This part ties one levelling foot of a robot track to the concrete slab. Take the foot's M16 hold-down stud as the datum, x pointing away from the track.

The stud must be held at the origin. Two M20 levelling bolts press down on your part at x = 0, 58 either side of the stud along the track. The foot above reaches from x = −125 to x = +45, and a hammer drill must get past it from above. The track's floor space ends at x = 210.

In an emergency stop the foot lifts with 10 kN at the stud, by estimate; at other times it may press down with 40 kN. The slab takes bonded M16 anchors, each allowed 30 kN in tension. It is a dusty indoor floor. Twenty feet a track, 40 tracks: 800 a year.

I put the anchors outboard of the foot, where a hammer drill reaches the slab, so the plate pries on them and their place decides the rest. Two stand at x = 98, 113 either side of the stud line. A 30 mm washer there is still 38 clear of the foot. The slab is drilled through the plate, so both anchor holes are 20: an M16 bonded anchor takes an 18 mm bit, whose carbide tip measures up to 18.5 and would jam in the usual 18 mm clearance hole.

The plate ends at x = 130. Lifted with 10 kN, it pivots on that edge, and each anchor pulls with 10 × 130 / 32 / 2 = 20 kN, within the 30 allowed.

At the anchor line the moment is 10,000 × 98 = 0.98 kN m. Across 290 less two 20 mm holes, a 19.05 plate sees 65 MPa, so S235 is enough. Inboard it runs to x = −170, which makes it 300 × 290 and keeps the slab pressure under 40 kN near 0.5 MPa.

It is plasma-cut with 15 mm corners, then drilled. The stud screws into a tapped hole through the full thickness. Paint keeps off rust.

CAD program (build123d, mm):

```python
"""Floor plate."""

from build123d import *

FLOOR_PLATE_T = 19.05
ANCHOR_HOLE_D = 20  # passes the anchors' 18 mm masonry bit, whose tip measures up to 18.5
FOOT_BOLT_X = 590
FLOOR_PLATE_W, FLOOR_PLATE_L, FLOOR_PLATE_OUT, FLOOR_PLATE_R, ANCHOR_EDGE = 300, 290, 720, 15, 32
FLOOR_PLATE_MID = FLOOR_PLATE_OUT - FLOOR_PLATE_W / 2 - FOOT_BOLT_X
ANCHOR_HOLES = [(FLOOR_PLATE_OUT - ANCHOR_EDGE - FOOT_BOLT_X, s * (FLOOR_PLATE_L / 2 - ANCHOR_EDGE)) for s in (-1, 1)]
UNDER = (Align.CENTER, Align.CENTER, Align.MAX)


def level(z):
    return Plane.XY.offset(z)


def holes(face, points, d, depth):
    with Locations(face), Locations(*points):
        Cylinder(d / 2, depth, align=UNDER, mode=Mode.SUBTRACT)


with BuildPart() as plate:
    with BuildSketch(), Locations((FLOOR_PLATE_MID, 0)):
        RectangleRounded(FLOOR_PLATE_W, FLOOR_PLATE_L, FLOOR_PLATE_R)
    extrude(amount=FLOOR_PLATE_T)
    holes(level(FLOOR_PLATE_T), [(0, 0)], 16, FLOOR_PLATE_T)
    holes(level(FLOOR_PLATE_T), ANCHOR_HOLES, ANCHOR_HOLE_D, FLOOR_PLATE_T)

result = plate.part
```
